- Cools one motor driver chip on a circuit board; 1,500 a year.
- Datum: the board's face and, at right angles to it, the chip's metal back; x from the chip's middle.
- Chip: 29.3 mm wide, from 3.5 to 19.2 mm above the board. Two M3 screws at x = ±12.85, 12.5 mm above the board, press it on; they reach 5 mm past its back.
- Board: two M3 screws come through it at x = ±35, 3 mm behind the chip's back.
- Heat: 5 W in normal use, 7.7 W at worst.
- Air: up to 46 °C, about 0.3 m/s, flowing along x.
- The seat under the chip may reach 125 °C.

Air flows along x, so the fins run along x too, and a sawn length of 6063-T6 profile has them ready. It is 80 mm long, to hold the board screws 70 mm apart, and black anodised.

A wall 6 mm thick and 29.5 mm high stands against the chip. Five fins, 14 mm long and 1.5 mm thick, stand out behind it at 6.5 mm pitch. The gaps are 5 mm wide, so their depth is 2.8 times their width, which an ordinary die can hold.

The free surface is about 16,000 mm². At 8 W/m²K, my estimate for such slow air, 7.7 W lifts it by 60 K to about 106 °C. That is under 125 °C, but needs a test.

The chip's screw holes come out midway between two fins, so drill and tap pass straight through, and the wall gives the screws 5 mm of thread. The board screws enter the wall's lower edge, at mid-thickness, in holes tapped 8 mm deep.

The part in build123d (millimetres):

```python
"""Heat sink."""

from build123d import *

SINK_L = 80
SINK_WALL = 6
SINK_SCREW_X = (-35, 35)
SINK_TAP = 8
FINS, FIN_L, FIN_T, FIN_PITCH, FIN_FIRST = 5, 14, 1.5, 6.5, 2.75
CHIP_SCREW_X = (-12.85, 12.85)
CHIP_SCREW_H = 12.5


def sink_section():
    with BuildSketch() as section:
        Rectangle(SINK_WALL, FIN_FIRST + (FINS - 1) * FIN_PITCH + FIN_T / 2, align=Align.MIN)
        with Locations([(SINK_WALL, FIN_FIRST + k * FIN_PITCH) for k in range(FINS)]):
            Rectangle(FIN_L, FIN_T, align=(Align.MIN, Align.CENTER))
        fillet(section.vertices(), 0.6)
    return section.sketch


section = sink_section()
with BuildPart() as sink:
    with BuildSketch(Plane.YZ):
        add(section)
    extrude(amount=SINK_L / 2, both=True)
    with Locations(Plane.XZ), Locations([(x, CHIP_SCREW_H) for x in CHIP_SCREW_X]):
        Hole(3 / 2)
    with Locations([(x, SINK_WALL / 2) for x in SINK_SCREW_X]):
        Hole(3 / 2, SINK_TAP)

result = sink.part
```
